A gear drives this part, which passes the torque on to a universal joint at each end, one for each axle of a small field robot; both ends must turn as one. Measured from the middle, two 12 x 21 x 5 mm ball bearings have their inner faces at 14 mm on either side. The gear is 16 mm long, with a 12 mm bore and a keyway for a 4 x 4 x 14 mm DIN 6885 key, and lies from 5 mm on one side to 11 mm on the other. A set screw in its hub keeps it in place, and a loose spacer, 12.1 x 14.5 mm and 8.8 mm long, fills the space from its 5 mm end to the farther bearing, but for 0.2 mm of float. The joints' hubs begin 23 mm out, with 8 mm bores 10 deep and 3 mm cross holes at 27.5 mm. The torque is 4.8 N m at 635 rpm, all of which may leave by one end. One is made a year.

Since both joints must turn together, this is one solid piece, 66 mm long, turned from 42CrMo4 from both ends and ground at its seats.

The middle is 12 mm to suit gear and bearings. A 14.5 mm collar, 3 mm wide, fills the space between the gear and the nearer bearing and locates both. Everything on the other side slides on over plain 12 mm, so no second shoulder is needed.

The ends step down to 8 mm for the joints. That is the weakest place: with the 3 mm cross hole taken out, 4.8 N m makes about 70 MPa in shear, low for this steel. The pin there carries 4.8/0.008 = 600 N at each side of the shaft. The pins are slotted spring pins, which sit tight in plain drilled holes.

The keyseat is 2.5 mm deep with round ends, and closed, so the key can't wander along the shaft.

The model, in FreeCAD:

```python
"""Centre shaft. One shaft drives both axles, so neither can spin alone."""

import FreeCAD as App
import Part
from FreeCAD import Vector

LEAD = 0.5  # lead-in chamfers
B6801 = (12, 21, 5, 14.9)
SHAFT = 8
HUB_FROM = 14
PIN = 3  # the joints' drive pins
YOKE_L = 19
YOKE_FLOOR = 9
YOKE_PIN = 14.5
SPUR_TO = 11
SPUR_HUB_FROM = -5
CENTRE_SHAFT = B6801[0]
CENTRE_COLLAR = 14.5
KEY = 4
KEY_L = 14
KEYSEAT = 2.5
GEARCASE_END = 22
CENTRE_JOINT = GEARCASE_END + 1 + YOKE_L
X = Vector(1, 0, 0)
Z = Vector(0, 0, 1)


def turned(profile):
    """Revolves (radius, z) about Z."""
    points = [Vector(r, 0, z) for r, z in profile]
    face = Part.Face(Part.makePolygon(points + points[:1]))
    return face.revolve(Vector(0, 0, 0), Z, 360)


def hole(at, along, d, depth):
    return Part.makeCylinder(d / 2, depth, at, along)


def keyseat():
    middle, half = (SPUR_HUB_FROM + SPUR_TO) / 2, (KEY_L - KEY) / 2
    x, r = CENTRE_SHAFT / 2 - KEYSEAT, KEY / 2
    low, high = middle - half, middle + half
    # drawn in y and z, extruded toward +x
    a, b = Vector(x, -r, low), Vector(x, r, low)
    c, d = Vector(x, r, high), Vector(x, -r, high)
    wire = Part.Wire([
        Part.Arc(a, Vector(x, 0, low - r), b).toShape(),
        Part.LineSegment(b, c).toShape(),
        Part.Arc(c, Vector(x, 0, high + r), d).toShape(),
        Part.LineSegment(d, a).toShape(),
    ])
    return Part.Face(wire).extrude(X * (CENTRE_SHAFT - x))


CENTRE_END, CENTRE_STEP = CENTRE_JOINT - YOKE_FLOOR, CENTRE_JOINT - YOKE_L
CENTRE_TIP = [
    (0, CENTRE_END),
    (SHAFT / 2 - LEAD, CENTRE_END),
    (SHAFT / 2, CENTRE_END - LEAD),
    (SHAFT / 2, CENTRE_STEP),
    (CENTRE_SHAFT / 2 - LEAD, CENTRE_STEP),
    (CENTRE_SHAFT / 2, CENTRE_STEP - LEAD),
]
CENTRE_PROFILE = [
    *CENTRE_TIP,
    (CENTRE_SHAFT / 2, HUB_FROM),
    (CENTRE_COLLAR / 2, HUB_FROM),
    (CENTRE_COLLAR / 2, SPUR_TO),
    (CENTRE_SHAFT / 2, SPUR_TO),
    *[(r, -z) for r, z in reversed(CENTRE_TIP)],
]

shaft = turned(CENTRE_PROFILE)
shaft = shaft.cut(keyseat())
for s in (-1, 1):
    shaft = shaft.cut(hole(Vector(-SHAFT, 0, s * (CENTRE_JOINT - YOKE_PIN)), X, PIN, 2 * SHAFT))

result = shaft.removeSplitter()
Part.show(result)
```
